- Lets the spring side of a small air cylinder breathe, and fills a port that would otherwise take a fitting.
- Port, the datum for what follows: M3 x 0.5, tapped 5 mm deep, in the housing's narrow side. A 1 mm passage leads on to the cylinder.
- The housing's broad face lies 2.7 mm from the port's centre. On the opposite side, the mouth of a switch groove starts at 3.0 mm. Nothing may stick out past either, whatever angle the part ends up at.
- It may stand at most 2.5 mm proud of the side.
- Air moved: 66 mm² of piston at 40 mm/s, in and out, 180 times a minute; no pressure.
- Dry indoor air, -10 to 60 °C. 10,000 a year.

Free-cutting brass from hexagon bar gives head, thread and hole in one holding; nickel plating finishes it.

The hexagon is 4.5 mm across flats. Its corners reach 2.6 mm from the centre, so at any angle it stays 0.1 mm inside the broad face and 0.4 mm clear of the switch groove. The head is 1.2 mm high, about half of what is allowed.

The shank is 4.5 mm long and can't bottom in the 5 mm thread. A relief of 2.3 mm under the head lets the head seat flat.

A straight 1.2 mm hole runs through. It is wider than the 1 mm passage behind it, so the plug isn't the throttle: 66 x 40 / 1.13 mm² is only 2.3 m/s. At the relief 0.55 mm of wall remains round it. The hole has no filter, which suits clean air only.

CAD program (CadQuery, mm):

```python
"""Breather. A hexagon plug with a vent hole; its head bears on Z = 0."""

import math

import cadquery as cq

LEAD_IN = 0.3  # chamfer at the tip of the thread
PORT_THREAD = 3
RELIEF_W = 1.2
PLUG_AF, PLUG_HEAD, PLUG_L, PLUG_HOLE, PLUG_RELIEF_D = 4.5, 1.2, 4.5, 1.2, 2.3

plug = (
    cq.Workplane("XY")
    .polygon(6, PLUG_AF / math.cos(math.pi / 6))
    .extrude(PLUG_HEAD)
)
relief = cq.Workplane("XY").circle(PLUG_RELIEF_D / 2).extrude(-RELIEF_W)
thread = (
    cq.Workplane("XY", origin=(0, 0, -PLUG_L))
    .circle(PORT_THREAD / 2)
    .extrude(PLUG_L - RELIEF_W)
    .faces("<Z")
    .edges()
    .chamfer(LEAD_IN)
)
vent = (
    cq.Workplane("XY", origin=(0, 0, -PLUG_L))
    .circle(PLUG_HOLE / 2)
    .extrude(PLUG_L + PLUG_HEAD)
)

result = plug.union(relief).union(thread).cut(vent)
```
